This plate joins an exercise seat's cushion to the bearing that tilts it. Positions are from the bearing's axis, x forward and y to the left.

- Bearing below: bore 110 mm, inner ring 142 mm outside, six M5 threads on a 62 mm radius, the first on +x.
- Two joint blocks below, each 14 × 48 mm with 3 mm corners, centred at x = ±36 mm. Their M6 threads are at y = ±16 mm, and their tops are level with the bearing's top face.
- A 20 mm shaft end on the axis rises 1 mm above that face, floats 1 mm and tilts 1.9 degrees.
- Cushion above: a flat wooden base with four M6 nuts on a 200 mm square, screwed from below.
- A sensor lead passes at (−15.4, −42.3) through a bush for a 14 mm hole.
- Load: 2,000 N, anywhere out to y = ±168 mm.
- Five a year.

The cushion must lie flat on top, so the bearing's and blocks' screws are countersunk there. Only the cushion's own four screws come from below.

The plate is 222 mm square and 8 mm thick, which leaves 7.7 mm of metal outside each cushion screw's hole. With 2,000 N at 168 mm, the lever to the bearing ring's edge is 97 mm. Spread over the full width, that is 194 N m / 2,370 mm³ = 82 MPa, without counting the wooden base.

Underneath, a boss of 109.9 mm stands 2 mm proud and centres the plate in the bearing. Two pockets in it, 0.1 mm larger than the blocks, take the joint's twist off the screws. A 40 mm hole in the middle clears the shaft end.

Outline and large holes are cut by laser from 6061-T6 plate. The underside is then milled down round the boss, and the screw holes are drilled and countersunk in a jig.

CAD program (build123d, mm):

```python
"""Seat plate. Its boss centres it in the seat bearing, and has a pocket for each bearing block."""

from math import cos, radians, sin
from build123d import *

SIDES = (-1, 1)
CLEAR = {2.5: 2.9, 3: 3.4, 4: 4.5, 5: 5.5, 6: 6.6, 8: 9, 10: 11, 12: 12.5}
SINK = {4: 9, 5: 11.2, 6: 13.5, 8: 18}
BOSS_H = 2
PILOT_PLAY = 0.1
INNER_POST_R = 45
LEAD_HOLE_D = 14
LEAD_TURN = 250
CROSS_SIZE = (56, 40, 14)
SIDE_PLAY = 1
BLOCK_SIZE, BLOCK_R, BLOCK_SCREW_Y = (14, 48, 20), 3, 16
BLOCK_X = (CROSS_SIZE[0] + BLOCK_SIZE[0]) / 2 + SIDE_PLAY
SEAT_PLATE_T = 8
SEAT_PLATE_SQUARE = 222
SEAT_PLATE_HOLE = 40
PAN_SQUARE = 200
SEAT_BEARING_BORE = 110
SEAT_INNER_R = 62


def polar(radius, angle):
    return radius * cos(radians(angle)), radius * sin(radians(angle))


def circle_of(radius, count, start=0):
    return [polar(radius, start + k * 360 / count) for k in range(count)]


def corners(width, depth, centre=(0, 0)):
    return [(centre[0] + i * width / 2, centre[1] + j * depth / 2) for i in SIDES for j in SIDES]


LEAD_AT = polar(INNER_POST_R, LEAD_TURN)
SEAT_INNER_HOLES = circle_of(SEAT_INNER_R, 6)
BLOCK_HOLES = corners(2 * BLOCK_X, 2 * BLOCK_SCREW_Y)
PAN_HOLES = corners(PAN_SQUARE, PAN_SQUARE)


def through(points, d):
    with Locations(*points):
        Hole(d / 2)


def countersink(points, size, z):
    with Locations(*[(x, y, z) for x, y in points]):
        CounterSinkHole(CLEAR[size] / 2, SINK[size] / 2, counter_sink_angle=90)


def turned(profile, mode=Mode.ADD):
    """Revolves an outline of (radius, z) about z."""
    with BuildSketch(Plane.XZ) as section:
        Polygon(*profile, align=None)
    face = section.sketch
    revolve(face, Axis.Z, mode=mode)


def flat(width, depth, radius, z=0, centre=(0, 0)):
    with BuildSketch(Plane.XY.offset(z)) as outline:
        with Locations(centre):
            RectangleRounded(width, depth, radius)
    return outline.sketch


def block_pocket(s):
    return flat(BLOCK_SIZE[0] + PILOT_PLAY, BLOCK_SIZE[1] + PILOT_PLAY, BLOCK_R + PILOT_PLAY / 2, centre=(s * BLOCK_X, 0))


boss = (SEAT_BEARING_BORE - PILOT_PLAY) / 2
with BuildPart() as part:
    extrude(flat(SEAT_PLATE_SQUARE, SEAT_PLATE_SQUARE, (SEAT_PLATE_SQUARE - PAN_SQUARE) / 2), SEAT_PLATE_T)
    turned([(0, -BOSS_H), (boss - 0.5, -BOSS_H), (boss, 0.5 - BOSS_H), (boss, 0), (0, 0)])
    for s in SIDES:
        extrude(block_pocket(s), -BOSS_H, mode=Mode.SUBTRACT)
    through([(0, 0)], SEAT_PLATE_HOLE)
    through([LEAD_AT], LEAD_HOLE_D)
    through(PAN_HOLES, CLEAR[6])
    countersink(SEAT_INNER_HOLES, 5, SEAT_PLATE_T)
    countersink(BLOCK_HOLES, 6, SEAT_PLATE_T)

result = part.part
```
